A powered child's leg hangs from this part, which links the hip drive's output to a plate at the child's back. Left and right legs should use the same piece, 200 a year in all.

From the hip's axis, X backward and Y up:

- Output face: 12 mm pilot, six M4 on a 24 mm circle, and a 3 mm dowel at (0, 15.5), 5 mm proud, which must not disturb the pilot's centring.
- A 6 mm stop pin on the drive, at 31.75 mm radius, reaches 8 mm past the face. It travels from 166° to 271°, from X toward Y, and must be stopped just beyond. A 1 mm plastic guard, glued to the face toward the child, covers the pin's path and keeps fingers out.
- Back plate: a vertical face at X = 163.5, with M6 screws at Y = 95, 133 and 171, in line with the middle of the part's thickness.
- Box below that plate: its front stands at X = 157.1 from Y = 7.5 to 82, and must be cleared.
- Drive torque: 35 N m.
- Sideways push: 100 N at the sole, up to 850 mm below the axis.

The sideways push decides the thickness. In the upright arm it acts up to 930 mm above the sole, so the bending is 93 N m. At 34 mm wide and 15.88 mm thick the arm has 1,429 mm³, and sees 65 MPa. The drive's 35 N m acts in the plate's own plane, where it is far stiffer.

That thickness also lets the back edge take M6 threads 12.5 mm deep, so the bracket needs no flange or weld. Its outline is laser-cut from 6061 plate; the pilot, holes, slots and back face are then machined. It is turned over for the other leg.

Each face has its own dowel slot, 3.02 mm wide, 5 mm long and 5.5 mm deep. The slots are radial, so the pilot alone centres the drive. The stop pin's 7 mm arc slot goes through and ends 0.4° beyond the travel. It lies at the front and below, away from the arm that carries the load. The foot spreads to 94 mm high for its three screws. Below it the arm's back edge is at X = 154, 3.1 mm clear of the box.

The model, in CadQuery:

```python
"""Hip bracket. About the hip's axis; X backward, Y up."""

from math import atan2, cos, degrees, radians, sin
import cadquery as cq

PLATE_10 = 9.53
PLATE_16 = 15.88
PITCH = {3: 0.5, 4: 0.7, 5: 0.8, 6: 1, 12: 1.75}  # ISO metric coarse
CLEAR = {3: 3.4, 4: 4.5, 5: 5.5, 6: 6.6}
TIGHT = 0.02
CORE = {3: 2.5, 4: 3.3, 5: 4.2, 6: 5, 12: 10.2}
PELVIS_X = -32
SLIDE_Z = 803
SLIDE_H = 98
BRACKET_SCREWS = (-38, 0, 38)
HIP_X = -205
HIP_Z = 670
KNEE_BACK = 118
KNEE_DOWN = 270
CRANK = degrees(atan2(KNEE_BACK, KNEE_DOWN))  # the thigh bar points this far ahead of the line from hip to knee
HIP_RANGE = (-25, 80)
LINK_HEAD_R, STOP_PIN_D, STOP_SLOT_W, STOP_MARGIN = 42, 6, 7, 0.4  # a pin lands this many degrees beyond the range
HIP_SLOT = [-90 - CRANK - a for a in HIP_RANGE[::-1]]
BRACKET_ARM_W, BRACKET_FRONT_X, BRACKET_BACK_X, BRACKET_TOP_W = 50, -85, -51, 22
DRIVE_PCD = 63.5
PILOT_D = 12
OUTPUT_PCD = 24
DOWEL_D = 3
DOWEL_R = 15.5
DOWEL_OUT = 5
DOWEL_SLOT_W, DOWEL_SLOT_L, DOWEL_SLOT_DEEP = DOWEL_D + TIGHT, 5, DOWEL_OUT + 0.5  # radial, so that the pilot alone centres a link


def tapped(body, plane, points, m, depth):
    """A blind metric thread, with its core hole three pitches deeper."""
    return (
        body.copyWorkplane(cq.Workplane(plane))
        .pushPoints(points).circle(m / 2).cutBlind(-depth)
        .pushPoints(points).circle(CORE[m] / 2).cutBlind(-(depth + 3 * PITCH[m] + 0.5))
    )


def polar(r, angle):
    return r * cos(radians(angle)), r * sin(radians(angle))


def outline(t, *corners):
    """A plate through corners (x, y) or (x, y, radius)."""
    plate = cq.Workplane("XY").polyline([c[:2] for c in corners]).close().extrude(t)
    for c in corners:
        if len(c) > 2:
            corner = cq.selectors.NearestToPointSelector((c[0], c[1], t / 2))
            plate = plate.edges("|Z").edges(corner).fillet(c[2])
    return plate


def arc_slot(r, start, end, width, t):
    middle, inner, outer = (start + end) / 2, r - width / 2, r + width / 2
    return (
        cq.Workplane("XY")
        .moveTo(*polar(outer, start))
        .threePointArc(polar(outer, middle), polar(outer, end))
        .tangentArcPoint(polar(inner, end), relative=False)
        .threePointArc(polar(inner, middle), polar(inner, start))
        .tangentArcPoint(polar(outer, start), relative=False)
        .close()
        .extrude(t)
    )


def stop_slot(r, start, end, t):
    """The slot whose ends a stop pin meets at these angles."""
    play = degrees((STOP_SLOT_W - STOP_PIN_D) / 2 / r)
    return arc_slot(r, start + play, end - play, STOP_SLOT_W, t)


def output_face(link, t, start, end):
    """Cuts a link to take a drive's output: pilot, screws, the dowel's slot in both faces (one for each leg), and the slot in which the stop pin runs."""
    link = (
        link.cut(stop_slot(DRIVE_PCD / 2, start - STOP_MARGIN, end + STOP_MARGIN, t))
        .copyWorkplane(cq.Workplane("XY"))
        .pushPoints([(0, 0)]).circle(PILOT_D / 2).cutBlind(t)
        .polarArray(OUTPUT_PCD / 2, 0, 360, 6).circle(CLEAR[4] / 2).cutBlind(t)
    )
    for z, way in ((0, 1), (t, -1)):
        link = (
            link.copyWorkplane(cq.Workplane("XY", origin=(0, 0, z)))
            .pushPoints([(0, DOWEL_R)])
            .slot2D(DOWEL_SLOT_L, DOWEL_SLOT_W, 90)
            .cutBlind(way * DOWEL_SLOT_DEEP)
        )
    return link


foot, front, back = (x - HIP_X for x in (PELVIS_X - PLATE_10, BRACKET_FRONT_X, BRACKET_BACK_X))
middle, half = SLIDE_Z - HIP_Z, BRACKET_ARM_W / 2
low, high = middle - SLIDE_H / 2 + 2, middle + SLIDE_H / 2 - 2
bracket = outline(
    PLATE_16,
    (0, -half), (back, -half, 40), (back, low, 6), (foot, low), (foot, high),
    (foot - BRACKET_TOP_W, high, 8), (front, low, 40), (front, half, 25), (0, half),
)
bracket = bracket.union(cq.Workplane("XY").circle(LINK_HEAD_R).extrude(PLATE_16))
bracket = output_face(bracket, PLATE_16, *HIP_SLOT)
foot_plane = cq.Plane(origin=(foot, middle, PLATE_16 / 2), xDir=(0, 1, 0), normal=(1, 0, 0))
bracket = tapped(bracket, foot_plane, [(y, 0) for y in BRACKET_SCREWS], 6, 12.5)

result = bracket
```
